This is the turning face to which a welding robot's tools are screwed; a 40 mm torch conduit runs through its middle and needs a 57 mm passage to move in. Behind the mounting face, a lip seal of 85 mm bore runs at 3 to 7 mm, a crossed roller bearing (80 × 96 × 8 mm) sits at 9 to 17 mm, and a collar backs the bearing, its front 15 mm from the face; eight M3 screws on a 66 mm circle must pull the whole stack together into a gear at 18 mm. Tools use eight M4 threads and a 3 mm dowel on a 72 mm circle, and are centred by an 85 mm recess that fits 1.5 mm deep over the edge of the face. The wrist applies up to 47 N m in bending and 22 N m in twist. 2,000 a year.

One ring has to be bearing seat, seal track and tool face. C45 can be hardened locally, so the seal runs on hard ground steel while the threads stay soft. It is turned from tube.

The spigot is 80 mm and goes into the bearing. The rim is 85 mm, which forms both the bearing's shoulder and the seal's track. The spigot ends 14.8 mm behind the face, 0.2 mm short of the collar, so the M3 screws clamp the bearing's inner ring and not the spigot.

The 57 mm bore leaves an 11.5 mm wall for two screw circles. The M3 holes lie midway between the M4 threads, with heads seated 4 mm under the face. The M4 threads are 7 mm deep.

At 47 N m the most loaded M3 screw takes 4 × 47 / (8 × 0.066) = 360 N, well under the 2 kN or so it is tightened to.

The part in CadQuery (millimetres):

```python
"""Tool flange. z runs along its axis toward the tool, from the wrist's centre: the mounting face lies at z = 75."""

import math
import cadquery as cq

LEAD_IN = 0.5  # chamfer on every spigot, shaft end and bore
SEAT = 0.01  # k5 under a bearing's inner ring (twice that: m5), N7 round its outer ring
INNER_NIP = 0.2  # the spigot stops so far short of the collar: the bearing's inner ring is up to 0.12 under its width, and the screws must still clamp it


def polar(radius, angle):
    return radius * math.cos(math.radians(angle)), radius * math.sin(math.radians(angle))


FLANGE_X = 75
FLANGE_D = 85
PASSAGE = 57
J6_FACE = 66
TOOL_CIRCLE = 72
GEAR_CIRCLE = 66
GEAR_HEAD = 71  # the gear screws' heads bear at this station


def turn(outline):
    """Revolves a half section of points (r, z) about z."""
    return cq.Workplane("XZ").polyline(outline).close().revolve(360, (0, 0, 0), (0, 1, 0))


def tapped(d, core, thread, drilled):
    """An M thread's hole, down from z = 0, with the drill's point at its end."""
    return turn([
        (0, 0), (d / 2, 0), (d / 2, -thread), (core / 2, -thread),
        (core / 2, -drilled), (0, -drilled - 0.36 * core / 2),
    ]).val()


def reamed(d, depth):
    """A dowel's hole, down from z = 0, drilled on a little under size."""
    drill = d / 2 - 0.1
    return turn([
        (0, 0), (d / 2, 0), (d / 2, -depth), (drill, -depth),
        (drill, -depth - 0.6), (0, -depth - 0.6 - 0.36 * drill),
    ]).val()


bottom = 60 + INNER_NIP
bore, spigot, rim = PASSAGE / 2, (80 + SEAT) / 2, FLANGE_D / 2

TOOL_FLANGE = [
    (bore + LEAD_IN, bottom),
    (spigot - LEAD_IN, bottom),
    (spigot, bottom + LEAD_IN),
    (spigot, J6_FACE),
    (rim - LEAD_IN, J6_FACE),
    (rim, J6_FACE + LEAD_IN),
    (rim, FLANGE_X - LEAD_IN),
    (rim - LEAD_IN, FLANGE_X),
    (bore + LEAD_IN, FLANGE_X),
    (bore, FLANGE_X - LEAD_IN),
    (bore, bottom + LEAD_IN),
]

TOOL_SCREW = tapped(4, 3.3, 7, 9)
TOOL_DOWEL = reamed(3, 5.5)

face = cq.Workplane("XY", origin=(0, 0, FLANGE_X))

flange = turn(TOOL_FLANGE)

# Clearance holes, counterbored for the gear screws' heads
flange = (
    flange.copyWorkplane(face)
    .polarArray(GEAR_CIRCLE / 2, 22.5, 360, 8)
    .cboreHole(3.4, 6.5, FLANGE_X - GEAR_HEAD)
)

# Tapped holes for the tool's screws
flange = (
    flange.copyWorkplane(face)
    .polarArray(TOOL_CIRCLE / 2, 0, 360, 8)
    .cutEach(lambda loc: TOOL_SCREW.moved(loc), True)
)

# Reamed hole for the tool's dowel
flange = (
    flange.copyWorkplane(face)
    .pushPoints([polar(TOOL_CIRCLE / 2, 101)])
    .cutEach(lambda loc: TOOL_DOWEL.moved(loc), True)
)

result = flange
```
